- Job: in a wet clutch, pass torque from the friction plates on both sides to the drum around them.
- The drum is 142 mm inside, with 30 round ridges of 4.5 mm radius, centred on a radius of 72.5 mm.
- Friction rings cover 102 to 134 mm diameter. Their oil grooves start at a radius of 53 mm and must be open to oil from the centre.
- Each plate carries 111 N·m and must slide along the ridges.
- No more than 1.6 mm thick.
- Oil bath, up to 120 °C, with heat from slipping.
- Nine in a clutch, 1.35 million a year.

The outline follows the drum. The outside is 141.2 mm, and 30 notches of 4.9 mm radius leave 0.4 mm around the ridges, so the plate slides without catching. The notches end at a radius of 67.6 mm, just outside the friction rings, which keep their whole outer width.

The bore is 108 mm. That leaves the first millimetre of each oil groove uncovered, where oil enters from the centre and runs outward.

Torque is no problem for the teeth: 111 N·m over 30 ridges is 54 N each, and on 1.4 x 2.6 mm that is 15 MPa. The 1.4 mm of thickness gives the plate mass to soak up heat from a short slip.

I blank it from C45 sheet and tumble it, because a burr would cut the linings. The notch corners are rounded by 0.8 mm.

The part in FreeCAD (millimetres):

```python
"""Steel plate."""

import FreeCAD as App
import Part
from FreeCAD import Vector

DRUM_R = 71
DRUM_TEETH = 30
FLUTE_AT = 72.5
FLUTE_R = 4.5
FLUTE_PLAY = 0.4
STEEL_T = 1.4
STEEL_ID = 108

flute = Part.makeCylinder(FLUTE_R + FLUTE_PLAY, STEEL_T, Vector(FLUTE_AT, 0, 0))
flutes = [
    flute.rotated(Vector(0, 0, 0), Vector(0, 0, 1), i * 360 / DRUM_TEETH)
    for i in range(DRUM_TEETH)
]

plate = Part.makeCylinder(DRUM_R - FLUTE_PLAY, STEEL_T).cut(flutes)
corners = [e for e in plate.Edges if e.BoundBox.ZLength > STEEL_T / 2]
plate = plate.makeFillet(0.8, corners)
plate = plate.cut(Part.makeCylinder(STEEL_ID / 2, STEEL_T))

result = plate
Part.show(result)
```
